The rear half of a hand remote. Datum: outer back face z = 0, middle of the remote x = y = 0; mm.

1. It meets a front half, 146 x 36 with 3 mm corners, at z 7.
2. Circuit board: underside at z 9, x ±15.5, y -14 to 68. Screws 2.2 x 8 at (±11, 63) and (±11, 0) go from the back through the board into the front half.
3. Keys are pressed on the board at y 54, 40, 28.5, 18, 7.5 and -7.5.
4. A holder for two AAA cells, 24 x 52, is centred at y -43, its foot at z 2.5. The cells are changed from the back.
5. Battery door: 30 x 55 x 1.4, flush. Its two hooks, 6 wide, stand at x ±13.7 and catch on an edge at z 7.5.
6. An infrared LED, 3 across, looks out at the +y end at z 7.
7. 60,000 a year.

This is a shallow ABS shell with 1.6 mm walls, moulded in a tool that opens straight.

Four posts rise to the board. Each is hollow from outside, so the screw's head sinks to z 7 and clamps through 2 mm of plastic; the 8 mm screw then reaches well into the front half. Between the posts, cross ribs at y 18 and 40 carry the board under the keys, where it would otherwise bend over 63 mm.

Toward the cells the screws end at y 0, and alone they would leave the two halves loose over the last 73 mm. With ABS at 2200 MPa, and a section of about 217 mm⁴ before the door's opening and 123 mm⁴ beside it, a pull of 5 N at that end would open the seam by nearly 2 mm. So the rim is bonded to the front half, which is ABS too, from y -20 round the -y end: a line of ABS solvent cement 1 mm wide, with the halves held shut and flush until it sets. The 30 mm straight across the end would alone carry the 5 N at a mean of 0.17 MPa, which is little for such a joint. The price is that the remote can't be opened again for repair; the cells still come out by the door.

The door lies in a rebate with 0.15 mm of play, on a ledge 1.2 mm thick. The opening inside it, 27.6 x 53 mm, lets the cells through. Two ridges 16 mm long stand beside it, and the door's hooks catch over their tops at z 7.5. With the catch on top of a ridge, this part needs no slide.

A half-round notch in the end wall takes the lower half of the LED. A small notch in the rebate leaves room for the door's gate scar.

The model, in build123d:

```python
"""Remote back."""

from math import acos, degrees, radians, tan
from build123d import *

DRAFT = 1
CORNER_R, ROOT_R = 0.8, 0.4  # inside corners between walls, and at the roots of ribs
SMALL_SCREW = 2.2
GATE_ROOM = 0.5  # a flat or notch leaves so much room before the scar of an edge gate
PLAY = 0.15
REMOTE_L, REMOTE_W, REMOTE_R = 146, 36, 3
REMOTE_SEAM = 7
REMOTE_WALL = 1.6
KEYS = [(0, 54, 17, 8, 3.5), (-8.2, 40, 12, 8, 3), (8.2, 40, 12, 8, 3), (0, 18, 29, 29, 9), (-8.2, -7.5, 12, 8, 3), (8.2, -7.5, 12, 8, 3)]  # x, y, width, length, corner
CROSS = KEYS[3]
Z_REMOTE_BOARD = 9
REMOTE_SCREWS, REMOTE_CUP_FLOOR = [(x, y) for x in (11, -11) for y in (63, 0)], 2
HOLDER_Y = -43
DOOR_W = 30
DOOR_L = 55
DOOR_T = 1.4
DOOR_HOOK_X = 13.7
Z_DOOR_HOOK = 7.5
CUT = Mode.SUBTRACT


def lean(height, draft=DRAFT):
    return abs(height) * tan(radians(draft))


def outline(circles, grow=0):
    """The face inside a belt laid anticlockwise round circles (x, y, r); a negative r is a hollow."""
    rings = [(Vector(x, y), r + grow) for x, y, r in circles]
    if len(rings) == 1:
        return Face(Wire.make_circle(rings[0][1], Plane(rings[0][0])))
    runs = []
    for (a, ra), (b, rb) in zip(rings, rings[1:] + rings[:1]):
        side = (ra - rb) / (b - a).length
        out = (b - a).normalized().rotate(Axis.Z, -degrees(acos(side if abs(side) < 1 - 1e-9 else round(side))))
        runs.append((a + out * ra, b + out * rb, out.rotate(Axis.Z, 90)))
    edges = []
    for (start, end, way), (onward, _, _) in zip(runs, runs[1:] + runs[:1]):
        edges += [Edge.make_line(start, end)] if (end - start).length > 1e-4 else []
        edges.append(Edge.make_tangent_arc(end, way, onward))
    return Face(Wire(edges))


def oblong(width, length, r, x=0, y=0):
    """Corner circles of a rounded rectangle, or of a slot."""
    corners = [(x + sx * (width / 2 - r), y + sy * (length / 2 - r), r) for sx, sy in ((1, -1), (1, 1), (-1, 1), (-1, -1))]
    return list(dict.fromkeys(corners))


def disc(r, x=0, y=0):
    return [(x, y, r)]


def bar(a, b, thickness):
    return [(*a, thickness / 2), (*b, thickness / 2)]


def drafted(circles, z0, z1, grow=0, draft=DRAFT, mode=Mode.ADD):
    """A pad, rib or pocket that has its outline at z0 and narrows toward z1."""
    ends = [Pos(0, 0, z) * outline(circles, g).outer_wire() for z, g in ((z0, grow), (z1, grow - lean(z1 - z0, draft)))]
    add(Solid.make_loft(ends, ruled=True), mode=mode)


def dished(circles, z0, z1, r, grow=0, draft=DRAFT, mode=Mode.ADD):
    """A drafted cup or pocket whose edge at z1 is rounded."""
    with BuildPart() as body:
        drafted(circles, z0, z1, grow, draft)
        fillet(edges_at(body, z1), r)
    add(body.part, mode=mode)


def straight(circles, z0, z1, grow=0, mode=Mode.ADD):
    add(Solid.extrude(Pos(0, 0, z0) * outline(circles, grow), (0, 0, z1 - z0)), mode=mode)


def clearance(screw, z0, z1):
    straight(disc(screw / 2 + 0.15), z0, z1, mode=CUT)


def edges_at(builder, z, select=Select.ALL):
    return builder.edges(select).filter_by(lambda edge: abs(edge.bounding_box().min.Z - z) < 0.01 and edge.bounding_box().size.Z < 0.01)


REMOTE_PLAN, DOOR = oblong(REMOTE_W, REMOTE_L, REMOTE_R), oblong(DOOR_W, DOOR_L, 2, 0, HOLDER_Y)
IR_LED = Plane((0, REMOTE_L / 2, REMOTE_SEAM), x_dir=(1, 0, 0), z_dir=(0, 1, 0))
Z_REMOTE_SCREW = Z_REMOTE_BOARD - REMOTE_CUP_FLOOR


def led_way(mode=CUT):
    with Locations(IR_LED):
        straight(disc(1.6), -4, 2, mode=mode)


def remote_recesses(grow=0, mode=CUT):
    straight(DOOR, -1, DOOR_T + grow, PLAY + grow, mode)
    straight(oblong(4, 2 * GATE_ROOM, 0.3, 0, HOLDER_Y - DOOR_L / 2), -1, DOOR_T + grow, grow, mode)  # for the scar of the door's gate
    with Locations(*REMOTE_SCREWS):
        drafted(disc(2.3), Z_REMOTE_SCREW + grow, -1, grow, -DRAFT, mode)


well = oblong(2 * DOOR_HOOK_X + 0.2, DOOR_L - 2, 1, 0, HOLDER_Y)
with BuildPart() as back:
    drafted(REMOTE_PLAN, REMOTE_SEAM, 0)
    fillet(edges_at(back, 0), 1.2)
    dished(REMOTE_PLAN, REMOTE_SEAM, REMOTE_WALL, CORNER_R, -REMOTE_WALL, mode=CUT)  # the rim left is cemented to the front half from y -20 round the -y end
    straight(DOOR, REMOTE_WALL, DOOR_T + 1.2, 1.7)
    for side in (1, -1):  # the door's hooks catch over these
        drafted(oblong(1.5, 16, 0.3, side * (DOOR_HOOK_X + 0.8), HOLDER_Y), DOOR_T + 1.2, Z_DOOR_HOOK)
    with Locations(*REMOTE_SCREWS):
        drafted(disc(3.5), Z_REMOTE_BOARD, REMOTE_WALL, draft=-DRAFT)
        clearance(SMALL_SCREW, Z_REMOTE_SCREW, Z_REMOTE_BOARD)
    for y in (CROSS[1], KEYS[1][1]):  # they carry the board under the keys
        drafted(bar((-13, y), (13, y), 1.3), REMOTE_WALL, Z_REMOTE_BOARD)
        fillet(edges_at(back, REMOTE_WALL, Select.LAST), ROOT_R)
    straight(well, DOOR_T, DOOR_T + 1.2, mode=CUT)
    remote_recesses()
    led_way()

result = back.part
```
